- Main tube of a 1.8 kW servo motor: holds the stator, joins the two end pieces and sheds the heat.
- Datum: front face and axis; angles anticlockwise from the right, seen from the front.
- Stator: steel, 80.10 mm diameter, from 24 to 100.3 mm behind the datum. It must stay put against 11.1 N m at a 70 K rise. A notch 4.05 mm wide, floor at R 38.2, runs along it at 270°.
- End pieces: spigots 79.96 mm, 6 mm long, with O-rings; joint faces 160 mm apart.
- Their M4 screws at R 46.5: front 30, 120, 210, 300°, reaching 8 mm in; rear 30, 150, 240, 300°, reaching 8.5 mm.
- 3 mm dowels at R 46.5: front 150°, rear 60°.
- M6 mounting screws, heads 10 mm, and their key lie on a 100 mm circle at 45° and every 90°.
- A label 35 x 18 mm on each side.
- Motors stand at 100 mm centres.
- 4,000 a year.

Everything that runs past this tube runs parallel to its axis, so one section serves its whole length: an extrusion in 6063-T6, sawn and machined at the ends. Corner channels clear the M6 heads by 2 mm and leave 3.0 mm of wall over the bore. The ribs beside them hold the M4 threads, 11 mm deep, with more than 2 mm of metal around each.

The profile comes with a 78.6 mm bore. I bore it to 80 mm from the front to 100.3 mm, and the 0.7 mm step left there stops the stator. The rear spigot gets its own 80 mm seat, 7 mm deep. The stator is 0.10 mm oversize for a shrink fit; at 70 K the aluminium gives back 80 · 11e-6 · 70 = 0.06 mm, so grip remains. Two reamed holes at 270° take 4 mm pins into the stator's notch as a second path for the torque. Two V grooves on each side leave a flat between them for the label.

CAD program (build123d, mm):

```python
"""Housing."""

import math
from build123d import *

FRAME = 89.4
HALF = FRAME / 2
FLANGE_T = 10
HOUSING_L = 160
RIB = 27.5  # a corner channel's walls, from the axis
CHANNEL_R = 43
GROOVE_FROM, GROOVE_ROOT, GROOVE_TO, GROOVE_DEPTH = 9.5, 15.2, 19, 3.1
EXTRUDED_BORE, SEAT_D, REAR_SEAT_L = 78.6, 80, 7
TIE_R = 46.5
FRONT_TIES = (30, 120, 210, 300)
REAR_TIES = (30, 150, 240, 300)
FRONT_PIN, REAR_PIN = 150, 60
TIE_THREAD_L, TIE_DRILL_L = 11, 14
PIN_SEAT = 2.98
PIN_SUNK = 6
STATOR_PIN_SEAT = 3.98
STATOR_PIN_R = 38.5
STATOR_PIN_ANGLE, STATOR_PINS = 270, (-42, -100)
STACK_AT, SHEETS, SHEET_T = -34, 218, 0.35  # insulated sheets of non-oriented silicon steel
STACK_L = SHEETS * SHEET_T
COARSE = {2.5: 0.45, 3: 0.5, 4: 0.7, 5: 0.8}  # thread pitches
STACK_END = STACK_AT - STACK_L
ON_FLOOR = (Align.CENTER, Align.CENTER, Align.MIN)


def polar(radius, angle):
    return radius * math.cos(math.radians(angle)), radius * math.sin(math.radians(angle))


def ring_of(radius, angles, z=0):
    return [(*polar(radius, angle), z) for angle in angles]


def both_sides(corners):
    return corners + [(-x, *rest) for x, *rest in reversed(corners)]


def outline(corners, plane=Plane.XY):
    """A face from corners (x, y) or (x, y, corner radius)."""
    with BuildSketch(plane) as sketch:
        with BuildLine():
            FilletPolyline([c[:2] for c in corners], radius=[c[2] if len(c) > 2 else 0 for c in corners], close=True)
        make_face()
    face = sketch.sketch.face()
    return face if face.normal_at().dot(plane.z_dir) > 0 else -face


def section(corners):
    """The half section of a round piece, from corners (diameter, z) or (diameter, z, corner radius)."""
    return outline([(d / 2, *rest) for d, *rest in corners], Plane.XZ)


def drilled(diameter, depth):
    """A blind hole down from z = 0, with the drill's point."""
    return [(0, 0), (diameter, 0), (diameter, -depth), (0, -depth - 0.18 * diameter)]


def tapped(size, thread, depth):
    """A tapped blind hole down from z = 0."""
    core = size - COARSE[size]
    return [(0, 0), (size, 0), (size, -thread), (core, -thread), *drilled(core, depth)[2:]]


def hole_shape(corners):
    with BuildPart() as hole:
        revolve(section(corners), Axis.Z)
    return hole.part


def radial(radius, angle, z=0):
    """A place whose z points away from the axis."""
    return Rot(0, 0, angle) * Pos(radius, 0, z) * Rot(0, 90, 0)


def flipped(points):
    return [Pos(*p) * Rot(180, 0, 0) for p in points]


def housing_corners():
    flat = CHANNEL_R * math.sqrt(2) - RIB
    upper = [(HALF, GROOVE_FROM, 1), (HALF - GROOVE_DEPTH, GROOVE_ROOT, 1), (HALF, GROOVE_TO, 0.8), (HALF, RIB, 1), (flat, RIB, 3), (RIB, flat, 3), (RIB, HALF, 2.5)]
    return both_sides([(x, -y, r) for x, y, r in reversed(upper)] + upper)


STATOR_STOP = STACK_END + FLANGE_T
HOUSING_FRONT_BORE = [(SEAT_D + 1, 0), (SEAT_D, -1), (SEAT_D, STATOR_STOP), (EXTRUDED_BORE, STATOR_STOP)]
HOUSING_REAR_BORE = [(SEAT_D + 1, -HOUSING_L), (SEAT_D, 1 - HOUSING_L), (SEAT_D, REAR_SEAT_L - HOUSING_L), (EXTRUDED_BORE, REAR_SEAT_L + 0.7 - HOUSING_L)]

tie_hole, pin_hole = hole_shape(tapped(4, TIE_THREAD_L, TIE_DRILL_L)), hole_shape(drilled(PIN_SEAT, PIN_SUNK + 1))
with BuildPart() as housing:
    extrude(outline(housing_corners()), -HOUSING_L)
    revolve(section([(0, 0), *HOUSING_FRONT_BORE, *HOUSING_REAR_BORE[::-1], (0, -HOUSING_L)]), Axis.Z, mode=Mode.SUBTRACT)
    with Locations(*ring_of(TIE_R, FRONT_TIES), *flipped(ring_of(TIE_R, REAR_TIES, -HOUSING_L))):
        add(tie_hole, mode=Mode.SUBTRACT)
    with Locations(*ring_of(TIE_R, [FRONT_PIN]), *flipped(ring_of(TIE_R, [REAR_PIN], -HOUSING_L))):
        add(pin_hole, mode=Mode.SUBTRACT)
    with Locations(*[radial(STATOR_PIN_R, STATOR_PIN_ANGLE, at + FLANGE_T) for at in STATOR_PINS]):
        Cylinder(STATOR_PIN_SEAT / 2, HALF, align=ON_FLOOR, mode=Mode.SUBTRACT)

result = housing.part
```
